- Housing of the hip's turning joint in a walking exoskeleton; ties it to the arm behind.
- Datum: joint axis, and the seat of the reducer's flange; z toward the leg.
- Reducer: body 74 mm below z = 0; flange 95 mm, twelve M3 on 84 mm. The screws run on into a motor can, 95 mm wide, that meets the housing at z = -20.
- Crossed roller bearing 80 x 120 x 16 from z = 31.5. Its outer ring is clamped by a retainer with a 1.5 mm nose and sixteen M4 on 128 mm.
- Arm: end face 69 mm from the axis, in a pocket 92 by 36.3 mm, 3 mm deep; eight M6 at ±14 and ±32 across, z = 1 and -21. A hollow 42 mm wide and 3 mm deep runs across the arm along z, and gives the round housing room up to a radius of 68.
- Room: radius 51.5 below z = 18, except toward the arm. Opposite the arm, 65 from z = 18.5 to 37.
- Load: 480 N m tilting, 1.85 kN axial.
- 100 a year.

Bearing and reducer must share one axis, so both seats are cut in one set-up, from 7075-T6. The tab is then drilled and tapped on a jig.

The reducer goes in through the bearing's seat. The bore round its flange is 96 mm and the cover allows a radius of 51.5, which leaves a wall of only 2.5 mm there. Below the cover the housing widens to 136 mm for the bearing and the retainer's threads. Opposite the arm it is eased by 4 mm to a radius of 64.

The top face stands 0.1 mm low, so the retainer squeezes the bearing's ring and not the housing.

The tab is 80 mm wide and 36 mm thick and seats on its end face. Eight M6 at 13 kN keep that joint shut up to 8 × 13 kN × 36/6 mm = 624 N m, just above the 480 + 1.85 kN × 69 mm = 608 N m at that face. A thinner tab loses this in proportion.

The part in CadQuery (millimetres):

```python
"""Hip ring."""

import math
import cadquery as cq

CLEAR = {3: 3.4}  # ISO 273 clearance holes
LEAD_IN, SLIP = 0.4, 0.04  # chamfer of a seat; play of a pilot or a bonded seat
SMALL_OD, SMALL_PCD, SMALL_FLANGE_M, SMALL_BODY = 95, 84, 3, 74
FLANGE_BOLTS = 12
RING_T = 20
RING_R = 50.5
TAB_W = 80
TAB_BOLTS = (-32, -14, 14, 32)
HIP_TAB = 69
HIP_BEARING_OD, HIP_BEARING_WIDTH = 120, 16  # split outer ring; both rings are clamped
SQUEEZE = 0.1
COUPLING_Z = 26.5  # the hub in the bearing's inner ring begins here, with its lip
HUB_LIP_T = 5
HIP_BEARING_Z = COUPLING_Z + HUB_LIP_T
HIP_FACE = HIP_BEARING_Z + HIP_BEARING_WIDTH
HOUSING_R, HOUSING_Z, HOUSING_STEP, HOUSING_EASE, SHOULDER_BORE = 68, 18.5, 37, 4, 106
RETAINER_NOSE = 1.5
RETAINER_BOLT_R = 64
RETAINER_BOLTS = 16
RETAINER_Z = HIP_FACE + RETAINER_NOSE
HIP_TAB_T, HIP_TAB_BOLTS = 36, [(x, y) for x in TAB_BOLTS for y in (-11, 11)]
GAP = 1.5


def ring_plan(r, reach, z0, z1):
    """A ring that holds a small drive and its bearing has a tab toward +x, which stands in the link before it."""
    x, y = reach - 8, TAB_W / 2
    angle = math.atan2(y, x) + math.acos(r / math.hypot(x, y))
    u, v = r * math.cos(angle), r * math.sin(angle)
    return (
        cq.Workplane("XY", origin=(0, 0, z0))
        .moveTo(u, -v)
        .lineTo(x, -y)
        .lineTo(reach, -y)
        .lineTo(reach, y)
        .lineTo(x, y)
        .lineTo(u, v)
        .threePointArc((-r, 0), (u, -v))
        .close()
        .extrude(z1 - z0)
    )


def disc(r, z0, z1, x=0):
    return cq.Workplane("XY", origin=(x, 0, z0)).circle(r).extrude(z1 - z0)


def seat(d, mouth, floor):
    """A fitted bore with a lead-in at its mouth."""
    return (
        cq.Workplane("XZ")
        .polyline([(0, mouth), (d / 2 + LEAD_IN, mouth), (d / 2, mouth - LEAD_IN), (d / 2, floor), (0, floor)])
        .close()
        .revolve(360, (0, 0), (0, 1))
    )


middle, top = -RING_T / 2, RETAINER_Z - SQUEEZE
tab_bottom, tab_top = middle - HIP_TAB_T / 2, middle + HIP_TAB_T / 2

# eased in front, where the flexion motor passes
eased = disc(HOUSING_R, HOUSING_Z, HOUSING_STEP).intersect(disc(HOUSING_R, HOUSING_Z, HOUSING_STEP, HOUSING_EASE))

holder = (
    ring_plan(RING_R, HIP_TAB, -RING_T, tab_top)
    .union(
        ring_plan(RING_R, HIP_TAB, tab_bottom, -RING_T)
        .intersect(
            cq.Workplane("XY", origin=(SMALL_OD / 2 + GAP, 0, tab_bottom))
            .box(HIP_TAB, 2 * TAB_W, HIP_TAB_T, centered=(False, True, False))
        )
    )
    .union(ring_plan(RING_R, HIP_TAB, tab_top, HOUSING_Z).intersect(disc(HOUSING_R, tab_top, HOUSING_Z)))
    .union(eased)
    .union(disc(HOUSING_R, HOUSING_STEP, top))
)

# the bearing's seat, and the unit's, which goes in through it
holder = (
    holder
    .cut(seat(HIP_BEARING_OD + SLIP / 2, top, HIP_BEARING_Z))
    .cut(disc((SMALL_OD + 1) / 2, 0, HIP_BEARING_Z))
    .cut(seat(SMALL_BODY, 0, -RING_T))
    .cut(
        cq.Workplane("XY", origin=(0, 0, -RING_T))
        .polarArray(SMALL_PCD / 2, 180 / FLANGE_BOLTS, 360, FLANGE_BOLTS)
        .circle(CLEAR[SMALL_FLANGE_M] / 2)
        .extrude(RING_T)
    )
    .cut(disc(SHOULDER_BORE / 2, HIP_BEARING_Z - 1, HIP_BEARING_Z))  # the inner ring runs free
)

# retainer bolts
holder = holder.cut(
    cq.Workplane("XY", origin=(0, 0, top))
    .polarArray(RETAINER_BOLT_R, 180 / RETAINER_BOLTS, 360, RETAINER_BOLTS)
    .circle(4 / 2)
    .extrude(-7.5)
)

# tab bolts
holder = holder.cut(
    cq.Workplane("YZ", origin=(HIP_TAB, 0, middle))
    .pushPoints(HIP_TAB_BOLTS)
    .circle(6 / 2)
    .extrude(-14)
)

result = holder
```
